Electronics in a sealed hull give off an allowance of 20 W, which must reach a water-cooled end cap through metal. The cap has a round seat of 66.2 mm radius and a 56 mm radius opening inside it. Four M5 rods pass at 60 mm radius, 30° above and below the horizontal on each side, and press the part home through 8 mm tubes. The equipment deck's flange, 108 mm wide, lies on the front face from 20 mm below the hull's axis to 5 mm above, where it bends forward, with M4 screws 35 mm to each side and 11 mm below the axis; there is no reach for nuts behind. Motor leads with plugs must pass above, and thinner leads below. Dry inside; five a year.

Heat enters in the middle and leaves at the rim, so the part is a disc with a broad bar across it and windows above and below. It is cut by laser from 5052 sheet, which conducts well, then drilled and tapped.

The bar is 38 mm high and 6 mm thick and backs the whole flange. If each half carries 10 W over an average of 30 mm, the drop is 10 × 0.03/(138 × 228 × 10⁻⁶) = 9.5 K. The joints add to that, so it needs a test under load.

The disc's radius is 66 mm. Its rim is 12 mm wide, enough to rest on the seat and carry the 8 mm tubes round the 5.3 mm rod holes. The deck's M4 screws go into threads in the plate. The windows reach out to 54 mm radius and leave 38 mm above the bar for the plugs and 32 mm below it for the thinner leads.

CAD program (build123d, mm):

```python
"""Heat plate. Clamped in the end cap, it leads the deck's heat into the water; the motors' and other leads come forward through its windows.

The origin lies on the hull's axis, in the face that rests on the cap's seat; x points to port, y up and z forward.
"""

from math import cos, radians, sin
from build123d import *

STARBOARD, PORT = SIDES = -1, 1
ON_BASE = (Align.CENTER, Align.CENTER, Align.MIN)
HEAT_T = 6
HEAT_R = 66
HEAT_BAR = (-22, 16)
WINDOW_R = 54
ROD_R = 60
ROD_ANGLES = (30, 150, 210, 330)
ROD_HOLE = 5.3
DECK_SCREW = (35, -11)


def polar(r, angle):
    return r * cos(radians(angle)), r * sin(radians(angle))


def post(d, z, where=((0, 0),), mode=Mode.ADD):
    """Cylinders along z, between two values of it."""
    with Locations(*[(x, y, min(z)) for x, y in where]):
        Cylinder(d / 2, abs(z[1] - z[0]), align=ON_BASE, mode=mode)


ROD_HOLES = [polar(ROD_R, a) for a in ROD_ANGLES]
HEAT_HOLES = [(s * DECK_SCREW[0], DECK_SCREW[1]) for s in SIDES]
holes = True

with BuildSketch() as windows:
    Circle(WINDOW_R)
    with Locations((0, sum(HEAT_BAR) / 2)):
        Rectangle(2 * HEAT_R, HEAT_BAR[1] - HEAT_BAR[0], mode=Mode.SUBTRACT)
    fillet(windows.vertices(), 3)
with BuildPart() as part:
    with BuildSketch():
        Circle(HEAT_R)
        add(windows.sketch, mode=Mode.SUBTRACT)
    extrude(amount=HEAT_T)
    for d, where in ((ROD_HOLE, ROD_HOLES), (4, HEAT_HOLES)) * holes:
        post(d, (0, HEAT_T), where, Mode.SUBTRACT)

result = part.part
```
